- Needed: something that stops a robot's 4 mm aluminium floor plate from bending between its two drive wheels, which would tilt the wheels.
- Place: against the plate's underside, 48 mm above the floor. Keep at least 30 mm of ground clearance.
- Datum: middle of a line of four M6 bolts from the drive brackets, at x ±68 and ±107. They come down through the plate and take lock nuts.
- Two M4 screw tips end flush with the underside at x ±27, 5 mm behind the line, and may stand slightly proud.
- Two 4 mm dowels for the drive brackets are pressed into the plate on the line, at x ±88, and end flush with the underside.
- Worst load: one wheel pushes up with 240 N at x 155, against weight that comes down a post at x 68.
- The tyres' inner faces are at x ±132.5.
- 50 a year, dry floors.

The drive brackets' own bolts can hold the stiffener, so it needs no fasteners of its own. A flat strip would add little. I use 25 x 15 x 3 mm angle in 6063, with the wide leg against the plate and the short one pointing down. Its second moment is about 1,850 mm⁴, while a 200 mm strip of the plate has 200 x 4³ / 12 = 1,070.

If it carried the whole moment alone, 240 x 87 = 20,900 N·mm would give about 130 MPa at the lower edge, still below the yield of 6063-T6. The 15 mm leg leaves 33 mm of ground clearance.

At 250 mm long it stops 7.5 mm short of each tyre. The holes are 6.6 mm and lie 15 mm from the heel, which keeps a nut 6 mm from the upright leg. Two more of the same size clear the M4 tips. The leg covers the dowels, so it lies flat if these are pressed no further than flush. The bar is sawn, drilled and anodised.

CAD program (FreeCAD, mm):

```python
"""Cross stiffener. Drawn with its flat leg on z = 0 and its heel on y = 0, 15 mm behind the line of bolts; it is fitted upside down under the base plate, turned over about y."""

import FreeCAD as App
import Part
from FreeCAD import Vector

CLEAR = {2: 2.4, 3: 3.4, 4: 4.5, 5: 5.5, 6: 6.6}
PLATE_T = 4
BASE_UNDER = 48
BASE_Z = BASE_UNDER + PLATE_T
AXLE_Y = -85
FACE_X = 122
BRACKET_T = 6
BRACKET_BOLTS = [(x, y) for y in (-47, 47) for x in (21, 60)]
RECESS_X = FACE_X + BRACKET_T
DRIVE_BOLTS = [(s * (RECESS_X - x), AXLE_Y + y) for x, y in BRACKET_BOLTS for s in (-1, 1)]
STIFFENER_L, STIFFENER_W, STIFFENER_H, STIFFENER_T, STIFFENER_HOLE = 250, 25, 15, 3, 15
MAIN_FUSE_SCREWS = 54
CHARGE_FUSE_Y = -43
SIDES = (-1, 1)


def ends(apart, at=(0, 0)):
    return [(at[0], at[1] + s * apart / 2) for s in SIDES]


def plan(frames, points):
    """Where the points of each frame lie, seen from above."""
    return [tuple(frame.multVec(Vector(x, y, 0)))[:2] for frame in frames for x, y in points]


STIFFENER_Y = DRIVE_BOLTS[4][1]
CHARGE_FUSE = App.Placement(Vector(0, CHARGE_FUSE_Y, BASE_Z), App.Rotation(Vector(0, 0, 1), 90))
CHARGE_FUSE_BOLTS = plan([CHARGE_FUSE], ends(MAIN_FUSE_SCREWS))
STIFFENER_HOLES = [(x, y - STIFFENER_Y + STIFFENER_HOLE) for x, y in DRIVE_BOLTS[4:] + CHARGE_FUSE_BOLTS]  # the middle two clear the tips of the fuse holder's screws


def angle_section(w, h, t):
    points = [(0, 0), (w, 0), (w, t), (t, t), (t, h), (0, h), (0, 0)]
    return Part.Face(Part.makePolygon([Vector(0, y, z) for y, z in points]))


section = angle_section(STIFFENER_W, STIFFENER_H, STIFFENER_T)
bar = section.translated(Vector(-STIFFENER_L / 2, 0, 0)).extrude(Vector(STIFFENER_L, 0, 0))
holes = [Part.makeCylinder(CLEAR[6] / 2, STIFFENER_T + 2, Vector(x, y, -1)) for x, y in STIFFENER_HOLES]

result = bar.cut(holes)
Part.show(result)
```
